Once a motor's stator is wound, each of its 18 slots must be shut so that no wire can come out into the rotor's path or touch the steel tooth tips; at 5,000 motors a year that takes 90,000 closures. From the motor's axis, the bore lies at 16 mm and the inner faces of the tooth tips at 16.7 mm, with a mouth 1.8 mm wide between them, and the slot's film lining leaves a space 3.45 mm wide at the tips that widens by 10 degrees a side to 5.69 mm at its floor, at 23.05 mm. The lining ends level with the tooth tips and stands 2.5 mm out of each end of the 90 mm core; the closure is pushed in lengthwise with the coils, varnished with them, and must insulate at 311 V peak and 130 °C.

The weak place is the lining's edge at the tooth tips, where a wire could slip round to bare steel. A flat strip over the mouth would leave that edge open, so I make a channel whose legs lap 2.5 mm inside the lining. A fault must then creep that far between two films.

It is polyester film, 0.25 mm thick, die-cut and folded. The web is 3.45 mm wide over a 1.8 mm mouth, so the wires cannot push it through, and it lies 0.7 mm back from the bore. The legs splay by 10 degrees a side to follow the lining and are 4.33 mm apart over their tips. The folds have an outside radius of 0.5 mm.

The section takes about 2 mm² of the 29 mm² inside the lining; longer legs would cost copper. At 95 mm it is as long as the lining, so the overlap also holds where the wires leave the core.

CAD program (FreeCAD, mm):

```python
"""Slot wedge."""

import FreeCAD as App
import Part
from FreeCAD import Vector
from math import cos, radians, tan

CORE_L = 90
SLOTS = 18
TOOTH_W = 1.9
SLOT_TOP = 16.7
LINER_T, LINER_CUFF, WEDGE_LAP, WEDGE_R = 0.25, 2.5, 2.5, 0.5  # the wedge is a channel of film that laps inside the liner


def slot_half_width(x, inset=0):
    """Half a stator slot's width at x from the axis; the teeth have parallel sides."""
    half = radians(180 / SLOTS)
    return x * tan(half) - (TOOTH_W / 2 + inset) / cos(half)


LINER_L = CORE_L + 2 * LINER_CUFF


def wedge_section():
    outside, inside = ([(x, slot_half_width(x, LINER_T + t)) for x in (SLOT_TOP + t, SLOT_TOP + WEDGE_LAP)] for t in (0, LINER_T))
    leg = outside + inside[::-1]
    points = [Vector(x, -y, 0) for x, y in leg] + [Vector(x, y, 0) for x, y in leg[::-1]]
    return Part.Face(Part.makePolygon(points + points[:1]))


def long_edges(shape, x):
    """The edges along the wedge at x from the axis."""
    return [e for e in shape.Edges if e.Length > CORE_L and abs(e.CenterOfMass.x - x) < 1e-4]


wedge = wedge_section().extrude(Vector(0, 0, LINER_L))
wedge = wedge.makeFillet(WEDGE_R - LINER_T, long_edges(wedge, SLOT_TOP + LINER_T))
wedge = wedge.makeFillet(WEDGE_R, long_edges(wedge, SLOT_TOP))

result = wedge
Part.show(result)
```
